Steam pushes a sterilising vessel back and its door forward with 12.5 kN each, and this part joins the two so that the thin cabinet carries none of it. In mm from the vessel's axis, as x/z, door lugs on 10 mm hollow dowels and M8 bolts stand on its front at −150/±41.4 (3.3 kN each) and 169/±19.1 (2.9 kN each); the vessel's 254 mm shell passes through, and its hot rim bears on the front over 3 mm washers at eight M5 screws, 30° and 60° off horizontal on a 268 mm circle. M4 screws hold the cabinet's front panel at −104/±124 and 126/±124 and a lock bracket at 186/0 and 202/0; an 8 mm lock pin slides through at 159.5/0, an M12 switch sits at 165/70, a shelf lies 158 mm above the axis, and 1,500 are needed a year.

The rim presses back and the lugs pull forward at different places, so the part works in bending. I use one flat plate of S355, 15 mm thick, laser cut and zinc plated, with its small holes drilled, reamed and tapped in a jig.

One strip in bending lies beside the opening on the latch side, where two lugs pull between rim screws at z ±67: 2.94 kN × 48 mm = 141 N·m over (58 − 10) × 15² / 6 = 1,800 mm³, or 78 MPa before twist. The strips above and below the opening work harder: they are only 156 − 129 = 27 mm wide and carry the bending between hinge side and latch side. With the rim pressing evenly on its eight washers, that is 5.88 kN × 169 mm − 3.125 kN × (116 + 67) mm = 422 N·m over 2 × 27 × 15² / 6 = 2,025 mm³, or 208 MPa; the rim's own stiffness eases it. S355 yields at 355 MPa, 1.7 times as much.

The 258 mm opening leaves 2 mm round the hot shell. Lug holes reamed to 9.98 mm grip the 10 mm dowels, which place the lugs. The lock pin runs in 8.2 mm.

Cutting the four corners by 80 mm saves 4 × 80² / 2 × 15 mm³ of steel, 1.5 kg. A 24 mm wide arm reaches out to the lock bracket's screws.

The part in OpenSCAD (millimetres):

```openscad
// Front plate. x from the cabinet's left side, y from its front toward the back, z up from the bench;
// the vessel's axis lies at x = CX, z = CZ.

$fn = 96;

M5 = 5.5;
CX = 170;
CZ = 215;
BORE = 250;
WALL = 2;
RIM_T = 17;
RIM_PCD = 268;
RIM_FACE = -2.5;
PLATE_T = 15;
PLATE_X = [6, 356];
PLATE_H = 312;
PLATE_CORNER = 80;
HEAT_BREAK = 3;
PLATE_Y = RIM_FACE + RIM_T + HEAT_BREAK;  // the plate stands off the hot rim on insulating washers, and off the front panel on spacers
PLATE_BACK = PLATE_Y + PLATE_T;
PLATE_SCREWS = [for (x = [66, 296], z = [-124, 124]) [x, CZ + z]];
RIM_SCREWS = [for (a = [0:30:330]) if (a % 90 != 0) [CX + RIM_PCD / 2 * cos(a), CZ + RIM_PCD / 2 * sin(a)]];
HINGE = [20, -40];
LATCH = [339, -47];
KEEPER = [339, -23];
BAR_T = 19.2;
LUG_T = 14.2;
BAR_GAP = 25;
BUSH_COLLAR = 2.4;
HINGE_LUG_Z = BAR_GAP / 2 + BAR_T + BUSH_COLLAR + 0.2;
KEEPER_LUG_Z = 12;
DOWEL_SEAT = 9.98;
STEP_X = -4.5;
LOCK_D = 8;
BRACKET_W = 20;
LOCK_X = LATCH[0] + STEP_X - 1 - LOCK_D / 2;
LOCK_SCREWS = [for (x = [356, 372]) [x, CZ]];
DOOR_SWITCH = [335, 285];
LUG_BOLTS = [for (p = [[HINGE[0], HINGE_LUG_Z], [KEEPER[0], KEEPER_LUG_Z]], s = [-1, 1])
    [p[0], CZ + s * (p[1] + LUG_T / 2)]];
CORNER_R = 6;

// A sketch at y, with x to the right and z up, extruded toward the front.
module front_view(y, t) {
    translate([0, y, 0]) rotate([90, 0, 0]) linear_extrude(t) children();
}

module holes(d, points) {
    for (p = points) translate(p) circle(d = d);
}

// Rounds the outer and the inner corners.
module fillet(r) {
    offset(r = r) offset(delta = -r)
        offset(r = -r) offset(delta = r)
            children();
}

module outline() {
    width = PLATE_X[1] - PLATE_X[0];
    fillet(CORNER_R) {
        // plate with chamfered corners
        hull() {
            translate([PLATE_X[0], CZ - PLATE_H / 2 + PLATE_CORNER])
                square([width, PLATE_H - 2 * PLATE_CORNER]);
            translate([PLATE_X[0] + PLATE_CORNER, CZ - PLATE_H / 2])
                square([width - 2 * PLATE_CORNER, PLATE_H]);
        }
        // tab for the lock bracket
        translate([PLATE_X[0], CZ - (BRACKET_W + 4) / 2])
            square([LOCK_SCREWS[1][0] + 10 - PLATE_X[0], BRACKET_W + 4]);
    }
}

front_view(PLATE_BACK, PLATE_T)
    difference() {
        outline();
        holes(BORE + 2 * WALL + 4, [[CX, CZ]], $fn = 360);
        holes(DOWEL_SEAT, LUG_BOLTS);
        holes(M5, RIM_SCREWS);
        holes(4, concat(PLATE_SCREWS, LOCK_SCREWS));
        holes(LOCK_D + 0.2, [[LOCK_X, CZ]]);
        holes(12, [DOOR_SWITCH]);
    }
```
